This pin joins two links of a small robot's track. Take the middle of the link's width as datum. The fork's two knuckles have 1.8 mm bores and run from ±2.8 to ±8 mm; the tongue between them is 5 mm wide with a 2.0 mm bore and has to turn freely.

On the wheels the pin's axis passes 1.5 mm outside the flange rims, so nothing beyond the knuckles may be larger than that in radius. On the inner side the chassis wall stands 10.3 mm from the datum. The outer side is open. At the back of the drive wheel the pin's axis comes 4.8 mm behind the chassis, and there both ends of the pin can be reached.

A jammed drive pulls 8 N across the joint. The pin must not creep out sideways, and a teacher must be able to remove it and fit another with hand tools. Quantity: 3,200 a year, used indoors.

Printer filament is already a round rod of the right size, so the pin is a cut length of 1.75 mm PLA. It pushes into the 1.8 mm fork bores and leaves 0.25 mm on diameter in the tongue. Bending across the 5.6 mm fork loads it most: 8 N x 5.6 mm / 8 / 0.53 mm³ = 11 MPa.

A hot iron melts both ends into 2.5 mm heads, which pass the wheel rims with nearly 0.3 mm to spare. The shank is 16.2 mm between heads, giving 0.1 mm of play at each knuckle. The outer head is a rounded bead 1.7 mm long. The inner one is flattened to 1 mm and so stays 1.2 mm from the chassis.

Pins are fitted and changed at the back of the drive wheel, since the 1.2 mm beside the chassis lets in neither iron nor cutters. To take the pin out, its joint is turned to that place, the outer head is snipped off and the shank is pushed out inward, behind the chassis. No separate clip is needed.

The model, in FreeCAD:

```python
"""Track pin. Filament along x, melted to a bead outside (+x) and to a flat head inside."""

import math

import FreeCAD as App
import Part
from FreeCAD import Vector

LINK_W = 16
PIN_D = 1.75
PIN_HEAD_D, PIN_BEAD_L, PIN_FLAT_L, PIN_PLAY = 2.5, 1.7, 1, 0.1
PIN_BEAD_R, PIN_FLAT_R = 1.1, 0.4

end = LINK_W / 2 + PIN_PLAY
bead_x = end + PIN_BEAD_L
flat_x = -end - PIN_FLAT_L
pin_r = PIN_D / 2
head_r = PIN_HEAD_D / 2
c45 = math.sqrt(0.5)

bead_arc = Part.Arc(
    Vector(bead_x, head_r - PIN_BEAD_R, 0),
    Vector(bead_x - PIN_BEAD_R * (1 - c45), head_r - PIN_BEAD_R * (1 - c45), 0),
    Vector(bead_x - PIN_BEAD_R, head_r, 0),
).toShape()
shaft = Part.makePolygon([
    Vector(bead_x - PIN_BEAD_R, head_r, 0),
    Vector(end, head_r, 0),
    Vector(end, pin_r, 0),
    Vector(-end, pin_r, 0),
    Vector(-end, head_r, 0),
    Vector(flat_x + PIN_FLAT_R, head_r, 0),
])
flat_arc = Part.Arc(
    Vector(flat_x + PIN_FLAT_R, head_r, 0),
    Vector(flat_x + PIN_FLAT_R * (1 - c45), head_r - PIN_FLAT_R * (1 - c45), 0),
    Vector(flat_x, head_r - PIN_FLAT_R, 0),
).toShape()
axis_side = Part.makePolygon([
    Vector(flat_x, head_r - PIN_FLAT_R, 0),
    Vector(flat_x, 0, 0),
    Vector(bead_x, 0, 0),
    Vector(bead_x, head_r - PIN_BEAD_R, 0),
])

half = Part.Face(Part.Wire([bead_arc] + shaft.Edges + [flat_arc] + axis_side.Edges))
pin = half.revolve(Vector(0, 0, 0), Vector(1, 0, 0), 360)

result = pin
Part.show(result)
```
